- Closes the right end of a scrubber's squeegee bar, keeps its rubber blades in and carries a wall-guide wheel.
- Datum: an M6 thread in the bar's top, 24 mm from its end. Heights are from the blades' lower edge.
- Bar: 26 mm wide at its top, at 72 mm; 50 mm wide from 50 down to 32. Its centre line curves at a radius of 720 mm, hollow toward the machine's front (-y), and the blades follow it.
- Two blades, 4 mm thick, 17 mm each side of the centre, run on past the bar's end. Their heads, 8 mm wide and 40 to 44 mm up, slide in grooves and end with the bar.
- Air must not enter between the blades at the end.
- Wheel: 122 mm in diameter, 27 mm high, with a 13 mm bore in a 17.5 mm hub. It turns freely about the thread's axis, at least 5 mm above the bar.
- Side load: 300 N at the rim.
- Blades are changed by hand. Wet, gritty. 4,000 a year.

One PP cap with a rubber flap does all three jobs, and one hand screw through its middle can hold it, so the blades change without tools. The cap fits over the bar with about 1 mm of play on each side and closes its end.

Each blade leaves through a slot 5.4 mm wide. The 4 mm blade passes, but its 8 mm head can't, so it is trapped. A thin tongue hangs between the blades down to 9 mm above their edge and shuts most of the gap, without touching the floor. Past the cap the gap between the blades has no roof, so air would come down there and in under a bare tongue, through about 30 x 9 = 270 mm² with the blades straight. So a flap of soft 2 mm rubber, 26 mm high, is riveted to the tongue's outer face and reaches down to the blades' edge. It is 30 mm wide at its top and 45 mm at its foot, with the extra at the rear: in use the blades bend by 3 mm, and the rear one trails by about √(3 x 32 / 0.6) = 13 mm at the floor. When that blade stands straight, the flap's corner folds outward along it.

Two 3.3 mm holes, drilled through the tongue after moulding, take 3.2 mm aluminium blind rivets with washers on the rubber. Their heads lie inside and are at most 1.5 mm high, as the bar's end passes 2 mm from the tongue when the cap is lifted off. The flap wears on the floor, so a spare cap comes with its flap on.

On top stands a hollow post. Its shoulder lifts the wheel 10 mm above the bar. The journal above is 12.4 to 12.8 mm across and 18 mm high, so the 17.5 mm hub keeps 0.5 mm of play under the screw's head. With 300 N at mid-rim, its foot sees 300 x 13.5 / 187 = 22 MPa. The M6 screw in its bore shares that load.

CAD program (build123d, mm):

```python
"""Right end block."""

import math
from build123d import *

SIDES = (1, -1)
CUT, KEEP = Mode.SUBTRACT, Mode.INTERSECT
BAR_R = 720
BAR_ANGLE = 28.4
BAR_TOP = 72
BLADE_U = 17
BLADE_H = 44
DEFLECTOR_ANGLE = 26.5


def unit(v):
    return v / v.length


def facing(ring):
    """The normal of a closed polygon, by the right-hand rule."""
    return unit(sum((a.cross(b) for a, b in zip(ring, ring[1:] + ring[:1])), Vector()))


def inset(ring, by):
    """A flat polygon with all its sides moved inward."""
    ring = [Vector(p) for p in ring]
    up = facing(ring)
    sides = [up.cross(unit(b - a)) for a, b in zip(ring[-1:] + ring, ring + ring[:1])]
    return [p + (a + b) * (by / (1 + a.dot(b))) for p, a, b in zip(ring, sides, sides[1:])]


def both(left, right=None):
    """A closed line from its left half, front to rear, and its right half if that differs."""
    return [*left, *((-x, *rest) for x, *rest in reversed(right or left))]


def oblong(x0, x1, y0, y1, grow=0):
    return [(x0 - grow, y0 - grow), (x1 + grow, y0 - grow), (x1 + grow, y1 + grow), (x0 - grow, y1 + grow)]


def outline(points, r=0, shrink=0, z=0):
    """A polygon with rounded corners, moved inward by shrink; a third number at a point is its own radius."""
    corners = [p + Vector(0, 0, z) for p in inset([p[:2] for p in points], shrink)]
    up, arcs = facing(corners), []
    for k, p in enumerate(corners):
        a, b = unit(corners[k - 1] - p), unit(corners[(k + 1) % len(corners)] - p)
        radius, half = points[k][2] if len(points[k]) > 2 else r, math.acos(a.dot(b)) / 2
        radius = radius and max(radius - math.copysign(1, b.cross(a).dot(up)) * shrink, 0.5)
        reach = radius / math.tan(half)
        arcs.append((p + a * reach, p + unit(a + b) * (radius / math.sin(half) - radius), p + b * reach) if radius else (p,))
    edges = []
    for arc, following in zip(arcs, arcs[1:] + arcs[:1]):
        edges += [Edge.make_three_point_arc(*arc)] if len(arc) > 1 else []
        edges += [Edge.make_line(arc[-1], following[0])] if (arc[-1] - following[0]).length > 1e-5 else []
    return Wire(edges)


def prism(points, z0, z1, r=0, draft=0, shrink=0, at=Plane.XY):
    """An outline drawn from z0 to z1, narrowing on its way by the draft angle."""
    start = outline(points, r, shrink, z0)
    if not draft:
        return at * Solid.extrude(Face(start), (0, 0, z1 - z0))
    return at * Solid.make_loft([start, outline(points, r, shrink + abs(z1 - z0) * math.tan(math.radians(draft)), z1)], True)


def block(x0, x1, y0, y1, z0, z1, r=0, draft=0, at=Plane.XY):
    return prism(oblong(min(x0, x1), max(x0, x1), min(y0, y1), max(y0, y1)), z0, z1, r, draft, at=at)


def turned(profile, r=0, angle=360):
    """A profile of (radius, z) revolved about z."""
    return Solid.revolve(Plane.XZ * Face(outline(profile, r)), angle, Axis.Z)


BLOCK_END = BAR_R * math.radians(BAR_ANGLE - DEFLECTOR_ANGLE) + 1
DEFLECTOR_Z = BAR_TOP + 10
side = -1

outer, inner = [(15.6, BAR_TOP + 3, 3), (29, 51, 3), (29.4, 26, 0)], [(13.8, BAR_TOP, 0), (25.9, 50.2, 0), (26.4, 25, 0)]
with BuildPart() as cap:
    add(prism(both(outer), -40, 40, at=Plane.YZ))
    add(block(-side * 26, side * (BLOCK_END + 4), -50, 50, 26, 80, draft=1), mode=KEEP)
    add(prism(both(inner), -40, 40, at=Plane.YZ).intersect(block(-side * 39, side * (BLOCK_END + 1), -50, 50, 24, 80, draft=1)), mode=CUT)
    add([block(side * 20, side * 40, s * BLADE_U - 3, s * BLADE_U + 2.4, 25, BLADE_H + 0.3, draft=0.6) for s in SIDES], mode=CUT)
    add(block(side * (BLOCK_END + 1.2), side * (BLOCK_END + 3.8), -14.2, 13.6, 27, 9, draft=0.6))
    # Drilled through the tongue, for the rivets of the rubber flap that shuts the gap under it
    add([Plane.YZ * (Pos(s * 8, 18) * turned([(0, -40), (1.65, -40), (1.65, 40), (0, 40)])) for s in SIDES], mode=CUT)
    add(turned([(0, BAR_TOP + 2), (8.6, BAR_TOP + 2), (8.4, DEFLECTOR_Z), (6.4, DEFLECTOR_Z), (6.2, DEFLECTOR_Z + 18, 0.6), (0, DEFLECTOR_Z + 18)]))
    add(turned([(0, BAR_TOP - 1), (5.2, BAR_TOP - 1), (5, DEFLECTOR_Z - 3), (3.5, DEFLECTOR_Z - 2), (3.25, DEFLECTOR_Z + 19), (0, DEFLECTOR_Z + 19)]), mode=CUT)

result = cap.part
```
